Two of these levers close on flat or round parts in an electric gripper, so 2,000 are needed a year. With the pivot's axis as datum and the jaws shut, each turns 18.4° outward on a 2 mm dowel, between faces 9.8 mm apart; a 2 mm link pin drives it from 25.1 mm forward and 6.1 inward, in a fork 5.2 mm wide; and a 0.5 mm rubber pad, centred 62.1 mm forward, meets its partner 10 mm inward. The housing's side lies 2.5 mm outward of the pivot, with openings from 4.3 behind to 2.9 ahead of it and from 21.9 to 28.9 ahead, and a jammed drive can put 52 N on the pad.

The lever has to run outside the housing yet be pivoted and driven inside it. So a 2 mm beam passes along the wall with 0.3 mm of clearance, and a root and a spur reach in through the openings. The spur is an arc of 25.8 mm radius about the pivot, so it stays in its opening through the whole swing. It is 5 mm thick, for the 5.2 mm fork.

At 52 N the 9.6 mm high beam sees 52 × 34 / 6.2 = about 290 MPa just ahead of the spur. That calls for 7075-T6, milled from flat bar and anodised.

The head bends in by 30° to an 18 mm jaw with a 120° notch for round parts. A 5.8 mm web with a window ties jaw and head together. Both bores are reamed to 2.03 mm to run on their dowels.

The model, in build123d:

```python
"""Finger, with the pivot's axis at the origin, +x forward, +y outward and z = 0 at mid-height.

PIVOT, KNEE, TIP and STRUT are counted forward from 19.3 behind the pivot, and the _X sizes outward from the centre line, where the pads meet, 10 inward of it; on_finger() shifts both to the pivot.
"""

from math import acos, asin, cos, degrees, radians, sin, tan
from build123d import *

LEAD_IN = 0.3
RUN_D = 2.03
PIVOT, PIVOT_X = 19.3, 10
FINGER_H, RIM, EDGE = 9.6, 2, 0.4
BEAM_X = 14.8  # its outer face
ROOT_R = 2.2
KNEE, KNEE_R, BEND = 72.1, 4, 30
TIP, TIP_R, JAW_R = 90.4, 2, 0.5
JAW_L, JAW_T = 18, 1.7
VEE_W, VEE_R, SHOULDER_R = 8, 4, 2  # the notch that centres round work
WEB_H, STRUT, WEB_TIE = 5.8, 57, 2.3
COVE = 0.8  # where web and spur meet the rim; the smallest ball mill's radius
BLEND = 1  # inside corners
SPUR_R, SPUR_W, SPUR_H, SPUR_PIN_X = 25.8, 4.2, 5, 3.9
PAD_T = 0.5
VEE = TIP - JAW_L / 2
SLOPE = tan(radians(BEND))
SPUR_ANGLE = degrees(asin((PIVOT_X - SPUR_PIN_X) / SPUR_R))


def rounded(corners):
    """A face through corners (x, y, radius)."""
    bends = []
    for k, (x, y, r) in enumerate(corners):
        here = Vector(x, y)
        back, on = ((Vector(*corners[j % len(corners)][:2]) - here).normalized() for j in (k - 1, k + 1))
        half = acos(back.dot(on)) / 2
        run = r / tan(half)
        bends.append((here + back * run, here + (back + on).normalized() * (r / sin(half) - r), here + on * run, r))
    edges = []
    for (start, middle, end, r), following in zip(bends, bends[1:] + bends[:1]):
        if r:
            edges.append(Edge.make_three_point_arc(start, middle, end))
        if (following[0] - end).length > 1e-6:
            edges.append(Edge.make_line(end, following[0]))
    face = Face(Wire(edges))
    return face if face.normal_at().Z > 0 else -face


def on_finger(corners):
    return rounded([(s - PIVOT, x - PIVOT_X, r) for s, x, r in corners])


INNER_X = BEAM_X - RIM
INNER_KNEE = KNEE - RIM * tan(radians(BEND / 2))
VEE_BACK = VEE_W / 2 + JAW_T * tan(radians(BEND / 2))  # half the width of the notch's bulge behind the jaw
JAW_BACK = PAD_T + JAW_T


def on_head(station):
    """Distance from the centre line of the bent rim's inner face."""
    return INNER_X - (station - INNER_KNEE) * SLOPE


def vee(face, hollow, shoulder, half=VEE_W / 2):
    return [(VEE - half, face, shoulder), (VEE, face + half * SLOPE, hollow), (VEE + half, face, shoulder)]


def finger_rim():
    """The full-height part: root, beam, bent head and notched jaw."""
    heel = TIP - JAW_L
    gap = (on_head(VEE + VEE_BACK) - JAW_BACK) * cos(radians(BEND))  # between the head's wall and the back of the jaw
    gap_end = VEE + VEE_BACK
    root = [(PIVOT - ROOT_R, BEAM_X, ROOT_R), (PIVOT - ROOT_R, PIVOT_X - ROOT_R, ROOT_R), (PIVOT + ROOT_R, PIVOT_X - ROOT_R, ROOT_R), (PIVOT + ROOT_R, INNER_X, BLEND)]
    inside = [(INNER_KNEE, INNER_X, KNEE_R - RIM), (gap_end + gap * sin(radians(BEND)), JAW_BACK + gap * cos(radians(BEND)), gap / 2), (gap_end, JAW_BACK, gap / 2)]
    back = vee(JAW_BACK, VEE_R + JAW_T, BLEND, VEE_BACK)[1::-1]
    jaw = [(heel, JAW_BACK, JAW_R), (heel, PAD_T, JAW_R), *vee(PAD_T, VEE_R, SHOULDER_R), (TIP, PAD_T, JAW_R)]
    outside = [(TIP, BEAM_X - (TIP - KNEE) * SLOPE, TIP_R), (KNEE, BEAM_X, KNEE_R)]
    return on_finger(root + inside + back + jaw + outside)


def finger_web():
    """The recessed web between head and jaw; its edges run on into the rim."""
    heel, into = TIP - JAW_L, RIM / 2
    strut = [(STRUT - into / SLOPE, INNER_X + into, 0), (heel, INNER_X - (heel - STRUT) * SLOPE, BLEND), (heel, PAD_T + into, 0)]
    far = TIP - RIM
    return on_finger(strut + vee(PAD_T + into, 0, 0) + [(far, PAD_T + into, 0), (far, on_head(far) + into, 0), (INNER_KNEE, INNER_X + into, 0)])


def finger_window():
    rear = STRUT + RIM / sin(radians(BEND))
    tie = VEE - VEE_BACK - WEB_TIE / sin(radians(BEND))  # where the window's front edge would reach the back of the jaw
    low, high = ((start + tie + (INNER_X - JAW_BACK) / SLOPE) / 2 for start in (rear, INNER_KNEE))
    front = [(s, JAW_BACK + (s - tie) * SLOPE, BLEND) for s in (low, high)]
    return on_finger([(rear, INNER_X, BLEND), *front, (INNER_KNEE, INNER_X, KNEE_R - RIM)])


SPUR_PIN = (SPUR_R * cos(radians(SPUR_ANGLE)), -SPUR_R * sin(radians(SPUR_ANGLE)))


def finger_spur():
    """An arc about the pivot, so that it stays in its window as the finger swings."""
    beam = INNER_X - PIVOT_X
    with BuildSketch() as spur:
        with BuildLine():
            path = CenterArc((0, 0), SPUR_R, -SPUR_ANGLE, 2 * SPUR_ANGLE)
        SlotArc(path, SPUR_W)
        with Locations((SPUR_R, beam + RIM / 2)):
            Rectangle(3 * SPUR_W, 2 * SPUR_W, align=(Align.CENTER, Align.MIN), mode=Mode.SUBTRACT)
            Rectangle(2 * SPUR_W, RIM / 2, align=(Align.CENTER, Align.MAX))
        fillet([v for v in spur.vertices() if abs(v.Y - beam) < 1e-3 and abs(v.X - SPUR_R) < SPUR_W - 1], BLEND)
    return spur.face()


def chamfered_plate(face, height, edge):
    with BuildPart() as plate:
        extrude(face, amount=height / 2, both=True)
        chamfer(plate.edges().group_by(Axis.Z)[0] + plate.edges().group_by(Axis.Z)[-1], edge)
    return plate.part


def cove(face, height):
    """The fillets between the rim and a thinner plate that joins it."""
    rim = finger_rim()
    with BuildPart() as beside:
        with BuildSketch(Plane.XY.offset(height / 2)):
            Rectangle(4 * TIP, TIP)
            add(rim, mode=Mode.SUBTRACT)
        extrude(amount=FINGER_H)
        fillet(beside.faces().sort_by(Axis.Z)[0].inner_wires()[0].edges(), COVE)
    with BuildPart() as fillets:
        with BuildSketch():
            add(offset(rim, COVE, mode=Mode.PRIVATE))
            add(face, mode=Mode.INTERSECT)
            add(rim, mode=Mode.SUBTRACT)
        extrude(amount=height / 2 + COVE)
        add(beside.part, mode=Mode.SUBTRACT)
        mirror(about=Plane.XY)
    return fillets.part


web = finger_web() - finger_window()
with BuildPart() as finger:
    add(chamfered_plate(finger_rim(), FINGER_H, EDGE))
    for face, height in ((web, WEB_H), (finger_spur(), SPUR_H)):
        add(cove(face, height))
        add(chamfered_plate(face, height, EDGE))
    for flip in (0, 180):  # pivot and link pin
        for place, height in (((0, 0), FINGER_H), (SPUR_PIN, SPUR_H)):
            with Locations(Location(place, (flip, 0, 0)) * Pos(0, 0, height / 2)):
                CounterSinkHole(RUN_D / 2, RUN_D / 2 + LEAD_IN, height, counter_sink_angle=90)

result = finger.part
```
